The air intake end of our generator canopy is closed by two equal covers, one above the other. They come off when the sound splitters behind them must be taken out, perhaps once in some years, and one person should manage that with a hand tool.

Each cover fills a field 845 mm high in an opening 1,400 mm wide. Take the field's lower edge and the middle as datum. At both sides, upright strips with M8 weld nuts lie behind the cover, from 665 mm outward. The nuts are 682 mm from the middle, at heights of 50, 422.5 and 795 mm. The outer face should be flush with the canopy's corners. Foam 40 mm thick will be glued inside.

The splitters begin 228 mm behind the outer face. Rain and wind hit it outside, and engine noise inside. 300 covers a year.

One person has to hold it, so weight decides the sheet. In 1.5 mm DC01 the cover weighs about 14.5 kg; a single one for the whole end would be twice that.

It is 1,396 mm wide and 842 mm high, which leaves 2 mm at the sides and 3 mm between the two covers for tolerance and paint. A flat sheet of this size would drum. I fold the top and bottom edges inward by 25 mm, which stiffens it across the width where nothing supports it. The sides stay flat, because they lie on the strips and are held there by screws.

The flanges stop at 662 mm from the middle, 3 mm before the strips, so the cover can go flat against them. Six 9 mm holes give the M8 screws some play. It is laser-cut, folded with two bends and powder coated, and the same piece serves above and below.

CAD program (FreeCAD, mm):

```python
"""End panel."""

import math
import FreeCAD as App
import Part
from FreeCAD import Vector

DECK, EAVE = 230, 2120  # foot and top of the walls
WALL_H = EAVE - DECK
SHEET = 1.5
BEND_R = 4
CHIN = 200  # bevel under the intake chamber
END_HALF, PANEL_GAP, END_FLANGE = 698, 3, 25
END_PANEL_H = (WALL_H - CHIN) / 2
END_SCREW_X, END_SCREW_IN = 682, 50
BACKING_X0 = 665
BOTH = (-1, 1)


def block(xs, ys, zs):
    """A block between limits."""
    size = [abs(b - a) for a, b in (xs, ys, zs)]
    return Part.makeBox(*size, Vector(min(xs), min(ys), min(zs)))


def pan(x0, x1, y0, y1, depth, t=SHEET, r=BEND_R):
    """A sheet with these outside limits and a flange of the given depth at top and bottom."""
    back = r + t

    def point(y, z):
        return Vector(x0, y, z)

    def line(a, b):
        return Part.LineSegment(point(*a), point(*b)).toShape()

    def bend(a, b, y, way, radius):
        """A quarter turn about the bend's centre at y, on the side that way points to."""
        k = radius * math.sqrt(0.5)
        return Part.Arc(point(*a), point(y + way * k, back - k), point(*b)).toShape()

    low, top = y0 + back, y1 - back
    profile = Part.Wire([
        line((y0, depth), (y0, back)),
        bend((y0, back), (low, 0), low, -1, back),
        line((low, 0), (top, 0)),
        bend((top, 0), (y1, back), top, 1, back),
        line((y1, back), (y1, depth)),
        line((y1, depth), (y1 - t, depth)),
        line((y1 - t, depth), (y1 - t, back)),
        bend((y1 - t, back), (top, t), top, 1, r),
        line((top, t), (low, t)),
        bend((low, t), (y0 + t, back), low, -1, r),
        line((y0 + t, back), (y0 + t, depth)),
        line((y0 + t, depth), (y0, depth)),
    ])
    return Part.Face(profile).extrude(Vector(x1 - x0, 0, 0))


def panel_screws(high):
    return [END_SCREW_IN, high / 2, high - END_SCREW_IN]


def end_sheet(y0, y1):
    """Flat at the sides, where it lies on the screw strips; flanged at top and bottom between them."""
    reach = BACKING_X0 - 3
    sides = []
    for side in BOTH:
        sides.append(block((side * reach, side * END_HALF), (y0 + BEND_R + 3, y1 - BEND_R - 3), (0, SHEET)))
        sides.append(block((side * (reach + 2), side * END_HALF), (y0, y1), (0, SHEET)))
    return pan(-reach, reach, y0, y1, END_FLANGE).multiFuse(sides).removeSplitter()


high = END_PANEL_H

sheet = end_sheet(PANEL_GAP / 2, high - PANEL_GAP / 2)
holes = [Part.makeCylinder(9 / 2, SHEET + 2, Vector(side * END_SCREW_X, v, -1)) for side in BOTH for v in panel_screws(high)]

result = sheet.cut(holes)
Part.show(result)
```
